- Hides the bare metal shaft between a robot's head and chest, and turns with the head, 80 degrees each way.
- Datum: underside of the yoke that carries the head; depths downward on the shaft's axis, in mm.
- Yoke: 3 thick, with two holes 23 from the axis, on opposite sides, for 2.9 × 9.5 tapping screws from above.
- Shaft: 36 across, running down the middle.
- Chest guard: 3 thick, with a 62 round hole about the same axis, cut square to its face. Its face lies 32 down at the axis and slopes 12.5°, lower at the front. It may shift 1.5 sideways, and 7 up or down, with warmth and creep.
- A belt drive begins 63 down.
- No load but a visitor's fingers. No bare metal may show from the front.
- 24 a year.

A hollow round piece with hardly any load, 24 times a year, is a print: PETG, standing on its wide upper face, so the walls rise without support.

The barrel is 52 mm across. That leaves 5 mm to the guard's hole at the sides and about 3.6 mm in front, where the guard slopes. After 1.5 mm of shift 2 mm is left, so the sleeve doesn't rub. At its front the guard's face lies 32 + 26 × tan 12.5° = 38 mm down. The sleeve is 50 mm long, so it dips 12 mm below the face there and hides the shaft, while it ends 13 mm above the belt drive. When the guard has sunk by 7 mm, 5 mm of that dip is left, which still reaches past the guard's 3 mm but hides the shaft only from a level look. The hole's front edge then lies 4.3 mm above the sleeve's end and, with the guard 1.5 mm forward, 5.8 mm out from the barrel, so a visitor who looks down by more than about 37° sees bare metal. That misses the brief: the sleeve must be 57 mm long, not 50. It then dips 12 mm below the sunk face and still ends 6 mm above the belt drive, and only a look steeper than about 63° would pass under it, which the head above shuts off.

The wall is 2 mm. At the top an 8 mm web closes in to a 36.4 mm bore, which centres the sleeve on the shaft. The web also has the two 2.4 mm pilot holes: the screws pass 3 mm of yoke and bite 6.5 mm into it. Outside, the barrel flares to 66 mm under the yoke.

CAD program (FreeCAD, mm):

```python
"""Neck sleeve. Lies on its top face."""

import FreeCAD as App
import Part
from FreeCAD import Vector

SIDES = (1, -1)
PILOT = 2.4  # for 2.9 mm tapping screws in printed pieces
NECK_SHAFT = dict(outside=[(25, -43, 15.5), (48, 15.5, 19.5), (36, 19.5, 83)], bore=[(16, -43, 83)], collars=[(23.9, -39.3, -38)])  # DIN 471 groove
SLEEVE_SCREW = 23
SLEEVE = [(26, -50), (26, -14), (28, -7), (33, -1.5)]  # radius, z from the yoke's underside
SLEEVE_WALL, SLEEVE_WEB = 2, 8

bore = NECK_SHAFT["outside"][-1][0] / 2 + 0.2
outside = [Vector(r, 0, -z) for r, z in SLEEVE]
inside = outside[0].x - SLEEVE_WALL

flare = Part.BSplineCurve()
flare.interpolate(Points=outside[1:], InitialTangent=Vector(0, 0, -1), FinalTangent=Vector(1, 0, -1.2))
outline = Part.makePolygon([
    outside[-1],
    Vector(outside[-1].x, 0, 0),
    Vector(bore, 0, 0),
    Vector(bore, 0, SLEEVE_WEB),
    Vector(inside, 0, SLEEVE_WEB),
    Vector(inside, 0, outside[0].z),
    *outside[:2],
])
profile = Part.Face(Part.Wire([flare.toShape()] + outline.Edges))
sleeve = profile.revolve(Vector(0, 0, 0), Vector(0, 0, 1), 360)

for side in SIDES:
    sleeve = sleeve.cut(Part.makeCylinder(PILOT / 2, SLEEVE_WEB, Vector(0, side * SLEEVE_SCREW, 0)))

result = sleeve
Part.show(result)
```
